- Fills the space between a balance bike's flat saddle post and the slanted side plate next to it. There is one on each side of the post, so 40,000 a year.
- Datum: the post's face, midway between the two seat bolts.
- Side plate: 16 mm from the datum face at the bolt line, widening toward the rear at 6°.
- Bolts: square to the post, 40 mm apart along it. They are 6 mm thick, but on the bike's left an 8 mm nut barrel reaches into the packer.
- The post slides along this face when the saddle is reset, then is clamped hard against it.
- Room: the post narrows from about 58 mm to 42 mm at its foot; the plate is about 80 mm high.
- Used outdoors.

This is a block in compression with one slanted face, and solid beech suits it: it is hard, cheap and glues well to a wooden plate. Left bare outdoors, though, beech swells and rots. It is therefore glued to bare wood, not paint, with a weatherproof wood glue (class D4), and then sealed with a thin coat of varnish, end grain and holes included. The wedge is sawn as a long bevelled strip and cut to length, so the slope costs nothing per piece.

Across its 36 mm width the thickness runs from 14.1 to 17.9 mm. There is no thin edge to split, and the width stays within the post's 42 mm. A length of 60 mm carries the clamped area 10 mm past each bolt centre.

Both holes are 8.2 mm, to pass the nut barrel. The right-hand packer needs less, but with equal holes and matching ends one block serves both sides. The holes are drilled from the flat face, so they stand square to the post.

The model, in OpenSCAD:

```openscad
// Seat packer.

$fn = 96;

FRAME_HOLE = 8.2;
SPLAY = 6;
BEND_AT = -60;
POST_U = -278.5;
POST_PITCH = 20;
TAB_T = 4;
POST_T = 18;
PACKER_W = 36;
PACKER_L = 60;
eps = 0.01;

// Distance of a side plate's inner face from the middle of the bike.
function inner_face(u) = TAB_T / 2 + max(BEND_AT - u, 0) * tan(SPLAY);

function packer_height(x) = inner_face(POST_U + x) - POST_T / 2;

module packer_section() {
    polygon([
        [-PACKER_W / 2, 0],
        [PACKER_W / 2, 0],
        [PACKER_W / 2, packer_height(PACKER_W / 2)],
        [-PACKER_W / 2, packer_height(-PACKER_W / 2)]
    ]);
}

difference() {
    rotate([90, 0, 0])
        linear_extrude(height = PACKER_L, center = true)
            packer_section();

    for (y = [-POST_PITCH, POST_PITCH])
        translate([0, y, -eps])
            cylinder(d = FRAME_HOLE, h = packer_height(-PACKER_W / 2) + 2 * eps);
}
```
